This part carries the free ends of nine tubular heaters in a roller grill. The heaters stand still inside turning rollers, are fixed at their far ends, and grow up to about 4 mm towards this part.

Measure from the middle roller's axis. The heaters are 8 mm thick, on nine axes in a level row at 39 mm pitch. Four M4 studs stand out from the side wall: two on the row's level, 183 mm to each side, and two 18 mm below it, 58.5 mm to each side. Spacers hold the part 20 mm off the wall, past the roller ends.

At 78 mm to each side a sensor shoe comes out of the roller. It is 11 mm wide and reaches from 7 to 11.65 mm below the axis. It lies loose on the turning bore and must float, but not be carried round. The housing's end faces are 194 mm to each side.

A heater weighs 112 g. It is hot here. We need 3,000 a year.

The heaters weigh little, so what matters is that their ends stay on the rollers' axes and can slide. I use a flat strip of 1 mm stainless 304, laser cut. With no bend, only the cut places the holes.

The strip is 380 x 38 mm, which covers all four studs and stays inside the housing. Nine 8.5 mm holes carry the heaters. The 0.5 mm of play lets them slide as they grow, and they can be drawn out one at a time.

Below two of these holes is a window, 12.5 x 6 mm, for a sensor shoe. It leaves 0.75 mm on each side and at least 0.6 mm above and below, so the shoe can follow the bore as the roller moves in its bearings. When the turning bore drags the shoe sideways, the window's edge stops it. About 2 mm of metal remains between window and heater hole.

The stud holes are 4.5 mm.

The part in FreeCAD (millimetres):

```python
"""Heater rest: the heaters slide in it as they grow, and the sensor shoes (POCKETS) float in its windows.

The middle roller's axis is at y = 0, z = 170; x is measured outward from the side wall's inner face.
"""

import FreeCAD as App
import Part
from FreeCAD import Vector

WALL_T = 1
CLEAR = 4.5
ROLLERS, PITCH, ROLLER_Z = 9, 39, 170
ROLLER_D, ROLLER_WALL = 25, 0.8
ROLLER_YS = [(k - (ROLLERS - 1) / 2) * PITCH for k in range(ROLLERS)]
SPACER_L = 20
SUPPORT_U = WALL_T + SPACER_L
END_STUDS = [(end * (ROLLER_YS[-1] + 27), ROLLER_Z) for end in (-1, 1)]
MID_STUDS = [(end * 1.5 * PITCH, ROLLER_Z - 18) for end in (-1, 1)]
SUPPORT_STUDS = END_STUDS + MID_STUDS
HEATER_D = 8
POCKETS = [(ROLLER_YS[k], ROLLER_Z) for k in (2, -3)]
POCKET_R = ROLLER_D / 2 - ROLLER_WALL - 0.05


def rounded_plate(y, z, width, height, radius):
    corner = Vector(SUPPORT_U, y - width / 2, z - height / 2)
    plate = Part.makeBox(WALL_T, width, height, corner)
    edges = [e for e in plate.Edges if abs(e.tangentAt(e.FirstParameter).x) > 0.99]
    return plate.makeFillet(radius, edges)


def disc(y, z, radius):
    return Part.makeCylinder(radius, WALL_T, Vector(SUPPORT_U, y, z), Vector(1, 0, 0))


def heater_strip():
    strip = rounded_plate(0, ROLLER_Z - 5, 2 * END_STUDS[1][0] + 14, 38, 3)
    heaters = [disc(y, ROLLER_Z, HEATER_D / 2 + 0.25) for y in ROLLER_YS]
    studs = [disc(y, z, CLEAR / 2) for y, z in SUPPORT_STUDS]
    return strip.cut(Part.makeCompound(heaters + studs))


windows = [
    rounded_plate(y, z - POCKET_R - 0.75 + 6 / 2, 12.5, 6, 1) for y, z in POCKETS
]
rest = heater_strip().cut(Part.makeCompound(windows))

result = rest
Part.show(result)
```
